Distances run outward from the wing's hinge pin.

- Main member of a folding boom wing that holds two cameras over a crop.
- Root: a hinge plate lies on its top face and reaches out to 145 mm. A fixed plate of 50 mm radius round the pin is at the same height as the member, which must swing past it.
- Below it are 25 mm square posts at 125 and 445 mm, and a camera hanger at 1,850 mm. A sloping stay lies against its underside from about 1,360 to 1,570 mm.
- Load: when struck, the wing swings away at 84 N m about the pin. It must not bend before that.
- The wing is folded by hand, so it should be light.
- Outdoors; 20 a year.

The wing yields at 84 N m, which is 44 N at a tip 1.895 m out. The worst section is where the hinge plate ends, at 145 mm: 44 × 1.75 = 77 N m. A 25 × 25 × 3 tube has about 1.62 cm³, so it sees 48 MPa even if the stay gives no help sideways. Beside a weld 6061 yields near 110 MPa, so the hinge gives way first.

The 25 mm width also matches the posts below. Each post gets plain fillet welds on the two sides that cross the member's underside; on the two flush sides the weld fills the groove at the member's rounded edge. The tube weighs about 1.3 kg.

It starts 60 mm from the pin, 10 clear of the fixed plate, and ends at 1,895 mm, a little past the outer hanger. Both ends are cut square and left open. There are no holes: hinge plate, posts, hanger and stay are all welded on, and a hole would only weaken the member. One length of stock tube and two saw cuts are enough.

The part in CadQuery (millimetres):

```python
"""Wing chord."""

import cadquery as cq

BOOM_TUBE = 25, 25, 3, 3.5
WING_START = 60
WING_L = 1895


def panel(w, h, radius):
    return cq.Sketch().rect(w, h).vertices().fillet(radius)


def box_tube(section, start, end):
    """A length of rectangular tube along z."""
    w, h, wall, radius = section
    plane = cq.Workplane("XY", origin=(0, 0, start))
    outside = plane.placeSketch(panel(w, h, radius)).extrude(end - start)
    inside = plane.placeSketch(panel(w - 2 * wall, h - 2 * wall, radius - wall)).extrude(end - start)
    return outside.cut(inside)


chord = box_tube(BOOM_TUBE, WING_START, WING_L)

result = chord
```
